This panel closes the left side of a pellet stove's rear housing. From the floor, the centre plane and the rear face of a firebox flange, it meets that flange at two M4 threads (306.5 mm out, 300 and 640 mm up), and a rear panel 244 mm back and 233 mm out, whose side flanges lean 15 degrees and take 4.2 mm screws 233 mm back at heights 316, 493 and 671 and 160 mm back at 130. Below 286 mm the rear panel slopes forward, to 166 mm back at a height of 115. Above, the stove's cast top covers the first 32 mm, its underside 749 mm high; a cover falls 10 degrees rearward from 758 mm high at 32 mm back, with a 30 mm skirt outside this panel and a screw 243 mm out and 137 mm back; below 210 mm, the base plate and a rear leg take up the first 68 mm. It holds warm air and no load, and 2,000 are needed a year.

Light, large and seen from the side, this is a sheet job: 1.21 mm DC01, laser-cut, folded and painted.

The panel leans in 15 degrees toward the back, as the rear panel's flanges do. At the front I fold a 15 mm lip outward, so that it lies flat on the firebox flange and its two screws can be reached from behind. Their holes are 5.5 mm for M4, which gives the panel some play to line up with the back.

The rear part of the top edge follows the cover's slope. One tab, 46 mm long and 28 mm wide, folds inward there for the cover's screw; the edge beside it is cut 2 mm lower to free the bend. At the bottom front the sheet is cut away to 76 mm back and 211 mm up, which keeps it clear of the leg. Behind the leg it runs down to 115 mm above the floor.

The part in CadQuery (millimetres):

```python
"""Left shroud.

z = 0 is the floor and x = 0 the centre plane, with this side at negative x.
y runs rearward; the rear face of the firebox flange is at y = 186.
"""

from math import cos, degrees, radians, sin, tan
import cadquery as cq

G18 = 1.21
P6 = 6.35
CLEAR = {3: 3.4, 4: 4.5, 5: 5.5, 6: 6.6, 8: 9}
TAPPING_PILOT = 3.2
TAPPING_CLEAR = 4.8
BASE_Z = 203
EAVES_Z = 746
FACE_Z = 229
TOP_BACK = 218
REAR_X, REAR_Y, TAPER, SHROUD_Y = 233, 430, 15, 186
WING_X, WING_Z = 313, (280, 660)  # outer edge and heights of the firebox flange, which carries the housing
COVER_Z = 758
COVER_FALL = 10
KNEE_Z, SKIRT_Y, SKIRT_Z = 286, 352, 115
FLOOR_Z = BASE_Z + P6


def shroud_x(y):
    """Half width of the tapered rear housing."""
    return REAR_X + (REAR_Y - y) * tan(radians(TAPER))


def cover_z(y):
    """Underside of the hopper cover."""
    return COVER_Z - (y - TOP_BACK) * tan(radians(COVER_FALL))


WING_SCREWS = [(-(WING_X - 6.5), z) for z in (WING_Z[0] + 20, WING_Z[1] - 20)]
SHROUD_SCREWS = [(419, 671), (419, 493), (419, 316), (346, 130)]
COVER_SCREW = (-243, 323)


def on_side(y, z):
    """A point of the tapered side, in the side's own plane."""
    return y / cos(radians(TAPER)), z


def bend(plane, angle, length):
    """A bend in the sheet about the plane's origin, starting from its x axis."""
    def at(r, a):
        return r * cos(radians(a)), r * sin(radians(a))
    return (
        cq.Workplane(plane)
        .moveTo(G18, 0)
        .lineTo(2 * G18, 0)
        .threePointArc(at(2 * G18, angle / 2), at(2 * G18, angle))
        .lineTo(*at(G18, angle))
        .threePointArc(at(G18, angle / 2), (G18, 0))
        .close()
        .extrude(length)
    )


front, leg_y, leg_z, tab = SHROUD_Y + G18, 262, FLOOR_Z + 2, (300, 346)
outline = [(front, leg_z), (leg_y, leg_z), (leg_y, SKIRT_Z), (SKIRT_Y, SKIRT_Z), (REAR_Y - 1, KNEE_Z), (REAR_Y - 1, cover_z(REAR_Y) - 2),
           (tab[1] + 5, cover_z(tab[1] + 5) - 2), *[(y, cover_z(y)) for y in (tab[1] + 5, tab[0] - 5)],
           (tab[0] - 5, cover_z(tab[0] - 5) - 2), (front, EAVES_Z)]

side_normal = cq.Vector(cos(radians(TAPER)), -sin(radians(TAPER)), 0)
cover_normal = cq.Vector(0, sin(radians(COVER_FALL)), cos(radians(COVER_FALL)))

# Tapered side
side_plane = cq.Plane(
    origin=(-shroud_x(0), 0, 0),
    xDir=(sin(radians(TAPER)), cos(radians(TAPER)), 0),
    normal=side_normal,
)
side = (
    cq.Workplane(side_plane)
    .polyline([on_side(*p) for p in outline])
    .close()
    .pushPoints([on_side(*p) for p in SHROUD_SCREWS])
    .circle(TAPPING_CLEAR / 2)
    .extrude(G18)
)

# Front lip, with its bend
lip_angle = 90 - TAPER
lip_setback = G18 * tan(radians(lip_angle / 2))
lip_x = -shroud_x(front) - lip_setback
lip_top = EAVES_Z - 3
lip_relief = (
    cq.Workplane(side_plane)
    .moveTo(*on_side(front, 0))
    .rect(2 * lip_setback, 3 * EAVES_Z)
    .extrude(G18)
)
lip = (
    cq.Workplane("XZ", origin=(0, front, 0))
    .polyline([(lip_x, FACE_Z), (lip_x, lip_top), (-WING_X, lip_top), (-WING_X, FACE_Z)])
    .close()
    .pushPoints(WING_SCREWS)
    .circle(CLEAR[5] / 2)
    .extrude(G18)
)
lip_bend = bend(
    cq.Plane(origin=(lip_x, front + G18, FACE_Z), xDir=(0, -1, 0), normal=(0, 0, 1)),
    lip_angle,
    lip_top - FACE_Z,
)

# Tab under the hopper cover, with its bend
tab_start, tab_end = (cq.Vector(-shroud_x(y), y, cover_z(y)) for y in tab)
along = tab_end - tab_start
tab_length = along.Length
tab_angle = degrees((side_normal * -1).getAngle(cover_normal))
tab_setback = 2 * G18 * tan(radians(tab_angle / 2))
tab_relief = (
    cq.Workplane(cq.Plane(origin=tab_start, xDir=along, normal=side_normal))
    .moveTo(tab_length / 2, (1 - tab_setback) / 2)
    .rect(tab_length + 40 * G18, 1 + tab_setback)
    .extrude(G18)
)
tab_run = along.x
tab_width = (tab[1] - tab[0]) / cos(radians(COVER_FALL))
tab_inset = tab_setback * tab_length / tab_width  # the tab's ends are askew to its bend
cover_tab = (
    cq.Workplane(cq.Plane(origin=tab_start, xDir=(1, 0, 0), normal=cover_normal))
    .polyline([(tab_inset, 0), (28, 0), (tab_run + 28, tab_width), (tab_run + tab_inset, tab_width)])
    .close()
    .pushPoints([(COVER_SCREW[0] - tab_start.x, (COVER_SCREW[1] - tab[0]) / cos(radians(COVER_FALL)))])
    .circle(TAPPING_PILOT / 2)
    .extrude(-G18)
)
tab_bend = bend(
    cq.Plane(
        origin=tab_start + cq.Vector(tab_inset, 0, 0) - cover_normal * (2 * G18),
        xDir=side_normal * -1,
        normal=along,
    ),
    tab_angle,
    tab_length,
)

result = (
    side.cut(lip_relief)
    .cut(tab_relief)
    .union(lip_bend)
    .union(lip)
    .union(tab_bend)
    .union(cover_tab)
)
```
